On the outside of a wheelchair's powered forearm plates, a shoe travels in an open slot 16 mm wide, from 16 to 135 mm below a datum near the elbow, and could pinch a finger. The slot has to be covered using screws that are already there: an M8 pivot screw 22 mm above that datum, and two M5 screws 152 mm below it, 11 mm to either side of the slot's centre line. The shoe ends 0.1 mm inside the plate's face, the arm's cover leaves 1.5 mm of room beside the plate, and 200 are needed a year. At the M5 screws the plate reaches 20 mm ahead of the slot's centre line and 17 mm behind it; toward the elbow it narrows to a round end of 13 mm radius about the M8 screw.

There is 1.5 mm of room, so only thin sheet will do. I use 1 mm DC01 steel, laser cut and painted. It leaves about half a millimetre to the arm's cover.

The shoe stays 0.1 mm inside the plate's face, so the guard can be quite flat and needs no pressed relief. It bears no load except a stray finger.

It runs from 35 mm above the datum to 166 mm below it, past both ends of the slot and past all three screws. An 8.5 mm hole and two 5.5 mm holes let those screws clamp it at both ends, with no fasteners of its own. Its sides follow the forearm plate, so no edge stands out to catch a sleeve or the cable.

CAD program (CadQuery, mm):

```python
"""Elbow guard. x runs forward and y up; y = 0 is the datum near the elbow, and the slot's centre line lies at x = -4."""

import cadquery as cq

CLEARANCE = {3: 3.4, 4: 4.5, 5: 5.5, 6: 6.6, 8: 9}

SLOT_W = -4
ELBOW_BARREL_V = 22
FOREARM_FRONT = 16
FOREARM_REAR = -21
GUARD_T, GUARD_END = 1, -166  # a sheet outside each forearm plate shuts its slot against fingers
ELBOW_NOSE_V, NOSE_BLOCK, NOSE_SCREWS = -140, 24, (-11, 11)  # the two M5 screws lie half of NOSE_BLOCK below ELBOW_NOSE_V, this far to either side of the slot's centre line
FOREARM_HEEL = [(FOREARM_FRONT, -10, 30), (SLOT_W + 13, ELBOW_BARREL_V + 13, 13), (SLOT_W - 13, ELBOW_BARREL_V + 13, 13), (FOREARM_REAR + 3, -124, 20), (FOREARM_REAR, -138, 20)]
GUARD_OUTLINE = [(FOREARM_REAR, GUARD_END, 3), (FOREARM_FRONT, GUARD_END, 3), *FOREARM_HEEL]
NOSE_HOLES = [(SLOT_W + w, ELBOW_NOSE_V - NOSE_BLOCK / 2) for w in NOSE_SCREWS]

piece = cq.Workplane("XY").polyline([(x, y) for x, y, _ in GUARD_OUTLINE]).close().extrude(GUARD_T)
for x, y, radius in GUARD_OUTLINE:
    piece = piece.edges(cq.selectors.NearestToPointSelector((x, y, GUARD_T / 2))).fillet(radius)

result = (
    piece.faces(">Z")
    .workplane(origin=(0, 0, GUARD_T))
    .pushPoints([(SLOT_W, ELBOW_BARREL_V)])
    .hole(8.5)
    .faces(">Z")
    .workplane(origin=(0, 0, GUARD_T))
    .pushPoints(NOSE_HOLES)
    .hole(CLEARANCE[5])
)
```
